A servomotor drives each leg of a motion platform through a toothed belt, and it must slide to fit and tension that belt. Your part carries the motor on the belt housing's flat deck. Thirty a year.

Datum: the motor's axis at nominal belt length, on the deck, X away from the leg. The motor is 196 mm square and weighs 44 kg. Its flange has a 180 mm pilot, 4 mm high, and four M12 screws on a 215 mm circle at 45°, with nuts above the flange. Its shaft points down through the deck with a 100.5 mm pulley.

The deck has M10 threads at X 112 and −116, Y ±85. It is 226 mm wide; a cable splitter ends at X −136 and an end wall stands at X 131. Two M8 tension screws come through that wall at Y ±52, 9 mm above the deck. The belt needs 7 mm of slack and 3 mm of take-up, and pulls 3.4 kN when tensioned. Peak torque is 250 N m.

The plate must slide flat on the deck, so nothing may stick out below. It is 18 mm of milled 6061, and the M12 heads are sunk 12.5 mm into its underside, with 5.5 mm left beneath them.

At 256 × 216 mm it stops 3 mm short of the end wall, just the take-up wanted. Four slots, 21 mm long and 11 wide, let it travel 10 mm. All four are shifted 2 mm from the threads' places, away from the leg, which splits the travel into 7 mm toward the leg and 3 mm away. They lie outside the motor's square body, so a key reaches the screws from above.

The M8 tension threads enter the outer edge at mid thickness, 22 mm deep. Each pulls 1.7 kN while the belt is set; the four M10 then clamp the plate.

The pilot's seat is 5 mm deep for a 4 mm pilot. Below it the hole narrows to 164 mm, which the pulley still passes.

The part in FreeCAD (millimetres):

```python
"""Motor plate."""

import math

import FreeCAD as App
import Part
from FreeCAD import Vector

SIDES = (1, -1)
CLEAR = {4: 4.5, 5: 5.5, 6: 6.6, 8: 9, 10: 11, 12: 13.5}
SINK = {6: 11, 8: 15, 10: 18, 12: 20}
PITCH = {4: 0.7, 5: 0.8, 6: 1, 8: 1.25, 10: 1.5, 12: 1.75, 16: 2, 20: 2.5}
DECK_Z = 222
MOTOR_Z = 240
BOX_R = 16
SLIDE_L, SLIDE_W, SLIDE_T = 256, 216, MOTOR_Z - DECK_Z  # the motor plate
SLIDE_BOLTS = [(x, y) for x in (112, -116) for y in (85, -85)]
SLIDE_SLOT = (21, 2)  # length and shift: the plate goes 7 in to take the belt, 3 out to tension it
SLIDE_HOLE, SLIDE_SINK, TENSION_Y, TENSION_TAP = 164, 12.5, 52, 22
MOTOR_PILOT = 180
MOTOR_PILOT_H = 4
MOTOR_PCD = 215
MOTOR_BOLTS = [
    (MOTOR_PCD / 2 * math.cos(math.radians(a)), MOTOR_PCD / 2 * math.sin(math.radians(a)))
    for a in (45, 135, 225, 315)
]

DOWN = Vector(0, 0, -1)


def drilled(d, depth):
    """A blind hole from z = 0 downward, with the drill's point."""
    hole = Part.makeCylinder(d / 2, depth, Vector(0, 0, 0), DOWN)
    point = Part.makeCone(d / 2, 0, d / 2 / math.tan(math.radians(59)), Vector(0, 0, -depth), DOWN)
    return hole.fuse(point)


def tapped(size, depth):
    """A blind thread, drilled three pitches deeper."""
    core = round(size - PITCH[size] + 0.01, 1)
    thread = Part.makeCylinder(size / 2, depth, Vector(0, 0, 0), DOWN)
    return thread.fuse(drilled(core, depth + 3 * PITCH[size])).removeSplitter()


def slot(length, width, height):
    """A slot along X, centred on the origin, from z = 0 upward."""
    r = width / 2
    x = length / 2 - r
    outline = Part.Wire([
        Part.LineSegment(Vector(-x, -r, 0), Vector(x, -r, 0)).toShape(),
        Part.Arc(Vector(x, -r, 0), Vector(x + r, 0, 0), Vector(x, r, 0)).toShape(),
        Part.LineSegment(Vector(x, r, 0), Vector(-x, r, 0)).toShape(),
        Part.Arc(Vector(-x, r, 0), Vector(-x - r, 0, 0), Vector(-x, -r, 0)).toShape(),
    ])
    return Part.Face(outline).extrude(Vector(0, 0, height))


TENSION_THREAD = tapped(8, TENSION_TAP)

part = Part.makeBox(SLIDE_L, SLIDE_W, SLIDE_T, Vector(-SLIDE_L / 2, -SLIDE_W / 2, 0))
corners = [e for e in part.Edges if e.BoundBox.ZLength > SLIDE_T / 2]
part = part.makeFillet(BOX_R, corners)

for x, y in SLIDE_BOLTS:
    part = part.cut(slot(SLIDE_SLOT[0], CLEAR[10], SLIDE_T).translated(Vector(x + SLIDE_SLOT[1], y, 0)))

part = part.cut(Part.makeCylinder(SLIDE_HOLE / 2, SLIDE_T))
part = part.cut(Part.makeCylinder(MOTOR_PILOT / 2, MOTOR_PILOT_H + 1, Vector(0, 0, SLIDE_T), DOWN))

for x, y in MOTOR_BOLTS:
    part = part.cut(Part.makeCylinder(CLEAR[12] / 2, SLIDE_T, Vector(x, y, 0)))
    part = part.cut(Part.makeCylinder(SINK[12] / 2, SLIDE_SINK, Vector(x, y, 0)))

for side in SIDES:
    place = App.Placement(
        Vector(SLIDE_L / 2, side * TENSION_Y, SLIDE_T / 2), App.Rotation(Vector(0, 1, 0), 90)
    )
    part = part.cut(TENSION_THREAD.transformed(place.toMatrix()))

result = part.removeSplitter()
Part.show(result)
```
